A small aircraft's wing is held on its pylon by two M5 thumb screws, and crews take it off after every flight. This part lines the rear screw's way through the wing, so that the screw doesn't crush or wear the nylon block inside.

Take the top of that block as zero. It is a boss of 15.5 mm diameter with a 10.3 mm bore, under a 16.5 mm hole in the upper skin. Below it, the pylon's top face lies at −20.7. A 10.45 mm socket is sunk into the pylon there, with its floor at −23.5. The part must also steady the wing sideways in that socket, yet the screw has to pull the wing down onto its saddle and not onto the socket's floor.

The screw is 35 mm long under a 10 mm collar. Finger-tight it pulls up to 500 N. One per aircraft, 60 a year.

Repeated tightening on nylon calls for a metal face, and everything here is round, so I turn it from 6061 aluminium bar.

The body is 10 mm in diameter, an easy fit in the 10.3 mm block, where it is bonded. A flange of 16 x 1.5 mm lands on the boss. Its contact ring is about 105 mm², so 500 N makes 4.8 MPa on the nylon. Without the flange the adhesive alone would carry the pull.

Below the flange the body is 23 mm long. It enters the pylon's socket by 2.3 mm, which steadies the wing, and stops 0.5 mm above the floor. The screw's pull therefore goes into the saddle.

The bore is 5.5 mm for the M5 screw. A 0.5 mm chamfer at the foot helps it find the socket. The whole sleeve is 24.5 mm long, which leaves 10.5 mm of the screw for its thread.

CAD program (build123d, mm):

```python
"""Rear sleeve. z runs up from its foot, which lies 23 mm below the top of the block."""

import math
from build123d import *

SLEEVE_D = 10
SLEEVE_BORE = 5.5
SLEEVE_FLANGE = (16, 1.5)
WING_SCREWS = {"front": (52, -13, 32, 40), "rear": (185, -9.5, 24.5, 35)}  # y and height of the sleeve's foot, both from the wing's own origin and not used here; sleeve's length; screw's length
HERE = Location()


def outline(points, plane=Plane.XY):
    """A flat face through points (u, v), or (u, v, corner radius)."""
    face = Face(Wire.make_polygon([(p[0], p[1], 0) for p in points]))
    for u, v, r in (p for p in points if len(p) == 3):
        face = face.fillet_2d(r, [min(face.vertices(), key=lambda c: math.hypot(c.X - u, c.Y - v))])
    return plane.from_local_coords(face)


def turned(points, mode=Mode.ADD, at=HERE):
    """A body of revolution about z through points (diameter, z)."""
    add(Solid.revolve(outline([(d / 2, z) for d, z in points], Plane.XZ), 360, Axis.Z).moved(at), mode=mode)


def sleeve_profile(which):
    length, d, (flange, thick) = WING_SCREWS[which][2], SLEEVE_D, SLEEVE_FLANGE
    return [(SLEEVE_BORE, 0), (d - 1, 0), (d, 0.5), (d, length - thick), (flange, length - thick), (flange, length - 0.3), (flange - 0.6, length), (SLEEVE_BORE, length)]


with BuildPart() as part:
    turned(sleeve_profile("rear"))

result = part.part
```
